Four clamps squeeze the two yokes of a transformer core and hold the coils down. One design must serve all four places: 12,000 a year.

Measure x from mid-length, y outward from the liner on the yoke face, z from the yoke's outer edge toward the coils.

- Across the yoke, at z 35: M10 bolts in 14 mm insulating sleeves at x ±90, bare M10 bolts at ±240. Hoist hooks, 20 mm thick, at ±272.
- Along z: M10 tie rods at x ±290, y 31. They hold the upper clamps against the jacks. Round each rod, a steel spacer fills the gap between a clamp's flanges, so that both share the pull.
- At x ±50, ±130 and ±230, y 37: on upper clamps, M10 jacks push 1.3 kN each toward z 0. Their springs and nuts are 30 mm across, 32 mm tall. On lower clamps, coil blocks stand at z 70 on tenons 10 × 20 mm at the root; earth bolts, M10, use two of these points at z 0.
- Lower clamps only, M10, y 31: feet at x ±180, z 0; brackets at ±256, z 70.

Bolts and rods also earth the clamps. Room: 650 mm long, 70 mm outward.

The jacks push outward from inside the clamp, while the coil blocks need a seat at z 70. A channel gives both: 70 mm high, with 60 mm flanges and room for the springs between them.

Each jack bends its flange about the web, 32 mm away. Over 80 mm, the jacks' closest spacing, that is 1,300 × 32 × 6 / (80 × 5²) = 125 MPa, against 235 MPa yield for S235. In 3 mm steel it would be about 370 MPa, so I take 5 mm.

The tie rods load the flanges harder. Six jacks put 6 × 1,300 / 2 = 3,900 N on each rod, 26 mm from the web, and the spacers halve that between the flanges. Over 56 mm, from the clamp's end to midway between rod and next jack, that is 1,950 × 26 × 6 / (56 × 5²) = 217 MPa: under yield, but only by 8%. Without its spacer, one flange would take it all, at about 435 MPa, and yield; no clamp may go in without them.

Every clamp carries the holes for all four places. Six 11 × 21 mm slots in the coil-side flange take tenons below and let jacks through above; 11 mm holes face them in the other flange. The web's 16 mm holes clear the sleeves by 1 mm all round, and 22 mm holes take the hooks.

The section is constant over its 632 mm, and 12,000 a year pay for rolls. Holes are punched in the flat strip first. Paint leaves the bolt seats bare for earthing.

The part in OpenSCAD (millimetres):

```openscad
// Core clamp. One channel serves at all four places; its back is y = 0, and the flange away from the coils z = 0.
// Outward is -y here: the brief's y 31 is y = -31.

$fn = 96;

STACK = 120;
LIMB_PITCH = 180;
MOUNT_X = 290;
LIMB_X = [-LIMB_PITCH, 0, LIMB_PITCH];
LINER_T = 1;
CLAMP_L = 632;
CLAMP_H = 70;
CLAMP_FLANGE = 60;
CLAMP_T = 5;
FLANGE_HOLE_Y = 92;
CLAMP_Y = STACK / 2 + LINER_T;
YOKE_BOLT_X = LIMB_PITCH / 2;
END_BOLT_X = 240;
HOIST_X = 272;
HOIST_D = 22;
CLAMP_HOLE = 16;  // round the sleeves
BLOCK_T = 10;
BLOCK_X = 50;
// each lower block stands in a slot of its clamp; above the coils, a jack screw passes each slot
TENON_L = 14;
TENON_R = 3;
TENON_Y = 98;
TENON_PLAY = 1;
BRACKET_X = 256;
CLEAR_M10 = 11;
BOTH = [-1, 1];

t = CLAMP_T;
hole_y = CLAMP_Y - FLANGE_HOLE_Y;
blocks = [for (x = LIMB_X, s = BOTH) [x + s * BLOCK_X, CLAMP_Y - TENON_Y]];
eps = 0.01;

// The space between the bends' centres, run out past the flanges' edges.
module bend_core(r) {
    translate([-2 * CLAMP_FLANGE, r])
        square([2 * CLAMP_FLANGE - r, CLAMP_H - 2 * r]);
}

// The edge view of the bent sheet; the inner bend radius is the thickness.
module section() {
    intersection() {
        translate([-CLAMP_FLANGE, 0])
            square([CLAMP_FLANGE, CLAMP_H]);
        difference() {
            offset(r = 2 * t) bend_core(2 * t);
            offset(r = t) bend_core(2 * t);
        }
    }
}

// A hole down from z = top.
module hole(x, y, top, depth, d = CLEAR_M10) {
    translate([x, y, top - depth - eps])
        cylinder(d = d, h = depth + 2 * eps);
}

difference() {
    rotate([90, 0, 90])
        linear_extrude(CLAMP_L, center = true)
            section();

    for (bolt = [[YOKE_BOLT_X, CLAMP_HOLE], [END_BOLT_X, CLEAR_M10], [HOIST_X, HOIST_D]], s = BOTH)
        translate([s * bolt[0], eps, CLAMP_H / 2])
            rotate([90, 0, 0])
                cylinder(d = bolt[1], h = t + 2 * eps);

    for (s = BOTH) {
        hole(s * MOUNT_X, hole_y, CLAMP_H, CLAMP_H);  // tie rods
        hole(s * BRACKET_X, hole_y, CLAMP_H, t);  // board brackets
    }

    // jack screws above, the coil blocks' tenons below
    for (p = blocks)
        translate([p[0], p[1], CLAMP_H - t / 2])
            cube([BLOCK_T + TENON_PLAY, TENON_L + 2 * TENON_R + TENON_PLAY, t + 2 * eps], center = true);

    for (s = BOTH)
        hole(s * LIMB_PITCH, hole_y, t, t);  // core feet

    for (p = blocks)
        hole(p[0], p[1], t, t);  // jack screws above, earth bolts below
}
```
